Two small servo motors stand shaft down on a robot arm's flat roof, over a 40 mm wide opening, 43.8 mm apart along the arm, and each needs a part that holds it and lets its belt be tightened by moving it 2 mm either way along the arm. With the motor's axis as zero, x toward the belt's far end and z from the roof, the motor has a 40 mm square flange, a Ø30 pilot 2.5 mm high and two 4.5 mm holes on Ø46, on the diagonal through x = 16.3, y = -16.3; the roof has M4 threads at x = -14 and -2.5, y = ±26.5. An M3 screw pushes the part back at x = 5, y = 26, z = 2.5, from a post ahead of it, along a line slanted 25° outward. Belt pull reaches about 200 N, a cover leaves 35 mm to each side, and 1,200 are needed a year.

The motor must slide and then be clamped, which a flat plate with slots does. It is laser-cut from 4 mm S235, its pilot hole is bored and chamfered, and it is tapped and zinc-plated.

A Ø30 hole takes the pilot. A laser holds only about 0.1 mm either way, too coarse for this fit, so the hole is cut small and then bored to between 30.02 and 30.05 mm, which leaves room for the zinc. The motor's two screws come from above into M4 threads in the plate, and 4 mm gives them more than five turns. At 42 mm long, the plate fits the motors' 43.8 mm pitch with 1.8 mm to spare, so the two cannot stand at the facing ends of their travel at once.

Four slots, 4.5 mm wide with 4 mm of travel, lie over the roof's threads. They are outside the motor's flange, so a key reaches their screws from above with the motor in place. For them the plate widens to two ears, 32.5 mm to each side, which still clears the cover.

The front edge of each ear is cut at 25°, square to the tension screw, so its tip presses flat and does not slip sideways. Both sides are alike, so the outline is symmetrical.

The part in build123d (millimetres):

```python
"""Motor plate."""

import math
from typing import NamedTuple
from build123d import *

UP = (0, 0, 1)
DOWN = (0, 0, -1)
PLUS_X = (1, 0, 0)
UNDER_TOP = (Align.CENTER, Align.CENTER, Align.MAX)
PITCH = {3: 0.5, 4: 0.7, 5: 0.8, 6: 1, 8: 1.25}
CLEAR = {3: 3.4, 4: 4.5, 5: 5.5, 6: 6.6, 8: 9, 10: 11}
DRILL_POINT = 0.3  # height of a drill's cone, in diameters
LEAD_IN = 0.5


class Holes(NamedTuple):
    """Like holes: their mouths and the way the drill goes. head is a counterbore (diameter, depth), sink a countersink's diameter."""
    at: list
    way: tuple
    d: float
    depth: float
    kind: str = "drill"
    blind: bool = False
    head: tuple = ()
    sink: float = 0
    pitch: float = 0


class Recess(NamedTuple):
    """A milled opening with round corners, sunk from the face at z the way given."""
    x: float
    y: float
    length: float
    width: float
    r: float
    z: float
    way: tuple
    depth: float
    through: bool = False
    seat: bool = False  # a pilot goes into it, past a lead-in


class Motor(NamedTuple):
    side: float
    length: float
    brake: float
    pilot: float
    circle: float
    screws: int
    shaft: float
    shaft_length: float


def tapped(at, way, d, depth, blind=False, pitch=0):
    return Holes(at, way, d, depth, "tap", blind, pitch=pitch or PITCH[d])


def circle_of(diameter, count, z, first=0.0, x=0.0):
    turns = [math.radians(first + 360 * k / count) for k in range(count)]
    return [(x + diameter / 2 * math.cos(t), diameter / 2 * math.sin(t), z) for t in turns]


def round_recess(x, d, z, way, depth, through=False, seat=False):
    return Recess(x, 0, d, d, d / 2, z, way, depth, through, seat)


MOTOR_100W = Motor(40, 58, 25, 30, 46, 2, 8, 25)  # 40 mm servo flange, with brake
PLATE_T, PLATE_X, PLATE_HALF, PLATE_EAR_X, PLATE_EAR_HALF, PLATE_CORNER = 4, (-21.5, 20.5), 21.5, 5, 32.5, 2
PLATE_SLOTS, PLATE_SLOT_Y, PLATE_TRAVEL = (-14, -2.5), 26.5, 4
PLATE_SCREWS = [(x, s * PLATE_SLOT_Y) for x in PLATE_SLOTS for s in (1, -1)]
PLATE_RECESSES = {"motor pilot": round_recess(0, MOTOR_100W.pilot, PLATE_T, DOWN, PLATE_T, True, True)}
PLATE_HOLES = {"motor": tapped(circle_of(MOTOR_100W.circle, 2, PLATE_T, -45), DOWN, 4, PLATE_T)}
JACK_Y = 26
JACK_TURN = 25


def mouths(holes, sunk=0.0):
    """A place at each hole, its z pointing out of the hole."""
    return [Plane(Vector(at) + Vector(holes.way) * sunk, z_dir=-Vector(holes.way)).location for at in holes.at]


def tap_drill(holes):
    return round(round((holes.d - holes.pitch) / 0.05) * 0.05, 2)


def pilot_depth(holes):
    """How deep the full diameter of a blind hole's drill goes."""
    return holes.depth + (3 * holes.pitch if holes.kind == "tap" else 1.5)


def drill(table):
    """Cuts a table of holes out of the part being built."""
    for holes in table.values():
        with Locations(*mouths(holes)):
            Cylinder(holes.d / 2, holes.depth, align=UNDER_TOP, mode=Mode.SUBTRACT)
            if holes.head:
                Cylinder(holes.head[0] / 2, holes.head[1], align=UNDER_TOP, mode=Mode.SUBTRACT)
            if holes.sink:
                Cone(holes.d / 2, holes.sink / 2, (holes.sink - holes.d) / 2, align=UNDER_TOP, mode=Mode.SUBTRACT)
        if holes.blind:
            pilot = tap_drill(holes) if holes.kind == "tap" else holes.d - 0.2 * (holes.kind == "ream")
            with Locations(*mouths(holes)):
                Cylinder(pilot / 2, pilot_depth(holes), align=UNDER_TOP, mode=Mode.SUBTRACT)
            with Locations(*mouths(holes, pilot_depth(holes))):
                Cone(0, pilot / 2, DRILL_POINT * pilot, align=UNDER_TOP, mode=Mode.SUBTRACT)


def lead_in(recess):
    return min(LEAD_IN, 0.3 * recess.depth)


def sink(table):
    """Cuts a table of recesses out of the part being built."""
    for recess in table.values():
        face = Plane((recess.x, recess.y, recess.z), x_dir=PLUS_X, z_dir=-Vector(recess.way))
        with BuildSketch(face) as shape:
            if recess.length == 2 * recess.r:
                Circle(recess.r)
            elif abs(recess.width - 2 * recess.r) < 1e-6:
                SlotOverall(recess.length, recess.width)
            else:
                RectangleRounded(recess.length, recess.width, recess.r)
        extrude(shape.sketch, -recess.depth, mode=Mode.SUBTRACT)
        if recess.seat:
            edge = lead_in(recess)
            with Locations(face):
                Cone(recess.r, recess.r + edge, edge, align=UNDER_TOP, mode=Mode.SUBTRACT)


def motor_plate_outline():
    ear = [(PLATE_EAR_X + (JACK_Y - y) * math.tan(math.radians(JACK_TURN)), y) for y in (PLATE_HALF, PLATE_EAR_HALF)]
    half = [(PLATE_X[1], PLATE_HALF), *ear, (PLATE_X[0], PLATE_EAR_HALF)]
    with BuildSketch() as outline:
        Polygon(*half, *[(x, -y) for x, y in half[::-1]], align=None)
        fillet(outline.vertices(), PLATE_CORNER)
        with Locations(*PLATE_SCREWS):
            SlotCenterToCenter(PLATE_TRAVEL, CLEAR[4], mode=Mode.SUBTRACT)
    return outline.sketch


with BuildPart() as plate:
    extrude(motor_plate_outline(), PLATE_T, dir=UP)
    sink(PLATE_RECESSES)
    drill(PLATE_HOLES)

result = plate.part
```
